A flat platform, 50 N with its load, is bolted to this head, which tops a lift shaft in a vacuum chamber at 1e-6 mbar and up to 100 °C. Taking the platform's face as zero and measuring down, the platform has four M4 screws at 45 degrees and two 3 mm dowels at 0 degrees, all on a 26 mm circle; the shaft, 20 mm across, ends at 9 mm in a tang 9.95 wide and 3 high, lying along the dowels' line, with an M5 thread for a vented cap screw. The head moves in a 38 mm bore, over a fixed floor at 18.5 mm that it may approach by 2 mm in an overrun; 200 a year.

The head must come off for service and return at the same angle. A slot 10 mm wide and 5 deep drops over the tang, and a pilot of 20.05 mm, 2.5 deep, centres it on the shaft. Slot and dowel holes are milled in one set-up, so the platform's angle follows the tang.

It is 34 mm across, which clears the bore by 2 mm a side and leaves 2.5 mm of metal outside the dowel holes. At 14 mm high it keeps 2.5 mm above the fixed floor in an overrun.

The M5 head sinks 5.2 mm so that the platform lies flat, with 3.8 mm of metal under it.

Trapped air would leak out for hours, so the M4 core holes and the dowel holes go right through. The platform closes the counterbore, and the M5 screw's vent opens into it, so both the counterbore and the shaft's thread would trap air under a plain top face. A groove 1 mm wide and 0.5 deep lets it out, from the counterbore to the rim, at 90 degrees, midway between two M4 holes. I turn it from 6061-T6 and leave it bare, because an anodised layer holds water.

The model, in CadQuery:

```python
"""Lift head. Its underside lies on z = 0 and the platform's face on z = 14, with z upward."""

import cadquery as cq

PITCH = {2: 0.4, 3: 0.5, 4: 0.7, 5: 0.8, 6: 1.0}
CLEAR = {2: 2.4, 3: 3.4, 4: 4.5, 5: 5.5}
COUNTERBORE = {3: 6.5, 4: 8, 5: 9.5}
LEAD_IN = 0.4
PILOT_PLAY = 0.05
HEAD_D, HEAD_H, HEAD_SEAT, HEAD_SINK, HEAD_PCD = 34, 14, 2.5, 5.2, 26
PLATFORM_RING, PLATFORM_TAP, PLATFORM_DOWEL_RING, PLATFORM_DOWEL_D = (4, HEAD_PCD, 45), (4, 10), (2, HEAD_PCD, 0), 3
TANG_W = 10
TANG_SLOT_H = 5
SHAFT_D = 20
VENT_W, VENT_H = 1, 0.5


def circle_of(pattern, z):
    count, across, start = pattern
    return cq.Workplane("XY", origin=(0, 0, z)).polarArray(across / 2, start, 360, count)


shaft_seat = cq.Workplane("XY").circle((SHAFT_D + PILOT_PLAY) / 2).extrude(HEAD_SEAT)
tang_slot = cq.Workplane("XY").box(2 * HEAD_D, TANG_W, TANG_SLOT_H, centered=(True, True, False))

tap_d, tap_depth = PLATFORM_TAP
taps = circle_of(PLATFORM_RING, HEAD_H).circle(tap_d / 2).extrude(-tap_depth)
cores = circle_of(PLATFORM_RING, HEAD_H).circle((tap_d - PITCH[tap_d]) / 2).extrude(-HEAD_H)  # the core holes go through, and trap no air
dowels = circle_of(PLATFORM_DOWEL_RING, HEAD_H).circle(PLATFORM_DOWEL_D / 2).extrude(-HEAD_H)

# from the counterbore out through the rim, as the platform closes the counterbore
vent = cq.Workplane("XY", origin=(0, 0, HEAD_H - VENT_H)).box(VENT_W, HEAD_D, VENT_H, centered=(True, False, False))

head = (
    cq.Workplane("XY")
    .circle(HEAD_D / 2)
    .extrude(HEAD_H)
    .edges("%CIRCLE")
    .chamfer(LEAD_IN)
    .cut(shaft_seat)
    .cut(tang_slot)
    .faces(">Z")
    .workplane(origin=(0, 0, HEAD_H))
    .cboreHole(CLEAR[5], COUNTERBORE[5], HEAD_SINK)
    .cut(taps)
    .cut(cores)
    .cut(dowels)
    .cut(vent)
)

result = head
```
